One press with a finger must free the centrifuge's lid, and shutting the lid must latch it without touching the button. Datum: the button's axis, at the plane where two fixed ribs stop it from moving further out; sizes in mm, "ahead" is toward the user.

The case has an oval opening of 21 × 13.5, its skin about 18 ahead and leaning back 18.5°. Above it, a slot 12.5 × 2.8 starts 15.9 above the axis. There the lid's wall lies 10.4 to 12.5 ahead, and the lower edge of its catch slot is 15.8 above the axis. The ribs stand at 6.5 to 7.7 each side of the centre.

A fixed frame 5 behind the datum has a guide hole 3.8 high on the axis and seats a spring of 5.6 outside diameter, 15.7 long at rest, 2.4 N. Travel is 3, at most 5 N. 10,000 a year.

Latching and releasing are the same movement, so button and bolt are one piece. Acetal slides well on the case without grease and suits injection moulding along the button's axis.

A plate 2 mm thick ties them together. At rest its front lies against the ribs; pressed, its back meets the frame after 3 mm.

The bolt is 12 mm wide and reaches 12.3 mm ahead, 1.9 mm past the lid's inner face, so the lid is free well before the stop. Its tip slopes back toward the top. The closing lid runs down this ramp, which ends at the flat underside, so the lid can't come to rest on the tip.

The button is hollow to keep the walls even. Crossed ribs inside seat the spring 10.7 mm ahead, and a stem through the spring runs in the frame's hole. The face follows the nose's lean, stands a little proud of the skin and carries a sunk opening symbol.

CAD program (CadQuery, mm):

```python
"""Release button."""

import cadquery as cq

DRAFT = 0.6
BUTTON_Z, BUTTON_W, BUTTON_H, BUTTON_FACE, NOSE_LEAN, NOSE_R = 27.5, 20.5, 13, -101, 18.5, 40
BOLT_W = 12
BOLT_Z = 43.6
BOLT_T = 2.4
BOLT_TIP = -93.6
FRAME_Y = -76.3
FRAME_T = 2
TRAVEL = 3
PLATE_Y = FRAME_Y - TRAVEL - FRAME_T  # front of the plate that ties the bolt to the button
SPRING_SEAT, STEM_D = -92, 3.8


def make_button():
    """Release button and latch bolt in one; the origin is on its axis, at the front of the plate."""
    def nose(depth):
        return (
            cq.Workplane("XY", origin=(0, NOSE_R, -30))
            .circle(NOSE_R - depth)
            .extrude(60)
            .rotate((0, 0, 0), (1, 0, 0), -NOSE_LEAN)
            .translate((0, BUTTON_FACE - PLATE_Y, 0))
        )

    rise, tip = BOLT_Z - BUTTON_Z, BOLT_TIP - PLATE_Y

    hollow = (
        cq.Workplane("XZ", origin=(0, FRAME_T, 0))
        .ellipse(BUTTON_W / 2 - 1.3, BUTTON_H / 2 - 1.3)
        .workplane(offset=25 + FRAME_T)
        .ellipse(BUTTON_W / 2 - 1.9, BUTTON_H / 2 - 1.9)
        .loft()
        .intersect(nose(2))
    )
    seat = cq.Workplane("XZ", origin=(0, SPRING_SEAT - PLATE_Y, 0))  # crossed ribs seat the spring
    hollow = hollow.cut(seat.rect(BUTTON_W, 1).extrude(14, taper=-DRAFT))
    hollow = hollow.cut(seat.rect(1, BUTTON_H).extrude(14, taper=-DRAFT))

    symbol = (
        cq.Workplane("XZ", origin=(0, -10, 0))
        .polyline([(-2.6, -1), (2.6, -1), (0, 2.8)])
        .close()
        .moveTo(0, -2.4)
        .rect(5.2, 1)
        .extrude(15)
        .cut(nose(0.25))
    )

    bolt_profile = cq.Sketch().rect(BOLT_W + 0.2, BOLT_T + 0.2).vertices().fillet(0.6)
    # the lid runs down a ramp that ends at the underside, so it can't hang on the tip
    ramp = cq.Solid.makeCone(NOSE_R + 4.2, NOSE_R - 4.2, 10, pnt=cq.Vector(0, tip + NOSE_R, rise - 5))
    bolt = (
        cq.Workplane("XZ", origin=(0, 0, rise + BOLT_T / 2))
        .placeSketch(bolt_profile)
        .extrude(-tip, taper=DRAFT)
        .intersect(cq.Workplane(obj=ramp))
    )

    button = (
        cq.Workplane("XZ")
        .ellipse(BUTTON_W / 2 + 0.3, BUTTON_H / 2 + 0.3)
        .workplane(offset=25)
        .ellipse(BUTTON_W / 2 - 0.25, BUTTON_H / 2 - 0.25)
        .loft()
        .intersect(nose(0))
    )
    button = button.faces("%CYLINDER").edges().fillet(0.8)

    plate = (
        cq.Workplane("XZ")
        .ellipse(BUTTON_W / 2 + 0.8, BUTTON_H / 2 + 0.8)
        .extrude(-FRAME_T)
        .union(
            cq.Workplane("XZ")
            .rect(BOLT_W + 4, rise + BOLT_T + 0.2, centered=(True, False))
            .extrude(-FRAME_T)
        )
    )
    # guide stem
    stem = (
        cq.Workplane("ZX", origin=(0, BUTTON_FACE + 1.2 - PLATE_Y, 0))
        .circle(STEM_D / 2 + 0.1)
        .extrude(FRAME_Y + FRAME_T - BUTTON_FACE - 0.7, taper=0.7)
    )
    return button.union(plate).union(bolt).cut(hollow).cut(symbol).union(stem)


result = make_button()
```
